This is the stiff core of a desk calendar's display panel, which leans back 25 degrees with its foot on a tray.

- It is wrapped in 0.25 mm cloth, front and back. Allow 0.5 mm for the cloth at top and foot, and 0.25 mm at each side.
- The wrapped foot is pushed into a 2.25 mm wide notch at mid-width, and should be pinched by about 0.25 mm.
- The foot also stands on two side walls whose outer faces are 210 mm apart. The cover under the tray is 221 mm wide, and the panel should match it.
- The easel's wrapped flap, 59 mm high and 2.5 mm thick, is glued behind the panel, flush with its top. A strut hinged to the flap's lower edge props the panel.
- Calendar sheets 198 x 108 mm hang from the top edge, 125 mm above the foot.
- Ten binding loops, each 3.1 mm wide, pass through 118.7 mm above the wrapped foot, at 8.47 mm pitch, in two groups of five centred 50.8 mm either side of the middle. They must swing.
- A fingertip pushes the top with 2 N.
- 3,000 a year.

The notch settles the thickness: 2 mm greyboard with two layers of cloth is 2.5 mm, which gives the 0.25 mm of pinch. Board thickness scatters by about that much, so the fit has to be tried on real stock.

The wrapped size is 221 x 125 mm. Less the cloth allowances, the board is 220.5 x 124 mm. The foot then overhangs each side wall by 5.5 mm, so it can't drop between them, and the sheets have a border at the sides and below.

Holes of 4.8 mm let the 3.1 mm loops swing, with 3.4 mm of board left above them. The outline is die-cut, and the holes are punched after wrapping, through the panel and whatever is glued behind it, so all layers line up.

The model, in FreeCAD:

```python
"""Panel board."""

import FreeCAD as App
import Part
from FreeCAD import Vector

COVER_W = 221
BOARD = 2
CLOTH = 0.25
PANEL_H = 125
PITCH, LOOPS = 25.4 / 3, 5
GROUP_X = 6 * PITCH
HOLE_D, HOLE_DOWN = 4.8, 6.3
BOARD_W = COVER_W - 2 * CLOTH
LOOPS_X = [(i - (LOOPS - 1) / 2) * PITCH for i in range(LOOPS)]


def binding_holes(top):
    return [(side * GROUP_X + x, top - HOLE_DOWN) for side in (-1, 1) for x in LOOPS_X]


def sheet(width, start, end, thickness, holes):
    """A flat rectangle from y = start to y = end."""
    board = Part.makeBox(width, end - start, thickness, Vector(-width / 2, start, 0))
    return board.cut([Part.makeCylinder(HOLE_D / 2, thickness, Vector(x, y, 0)) for x, y in holes])


start = 2 * CLOTH
end = PANEL_H - 2 * CLOTH
holes = binding_holes(PANEL_H)

result = sheet(BOARD_W, start, end, BOARD, holes)
Part.show(result)
```
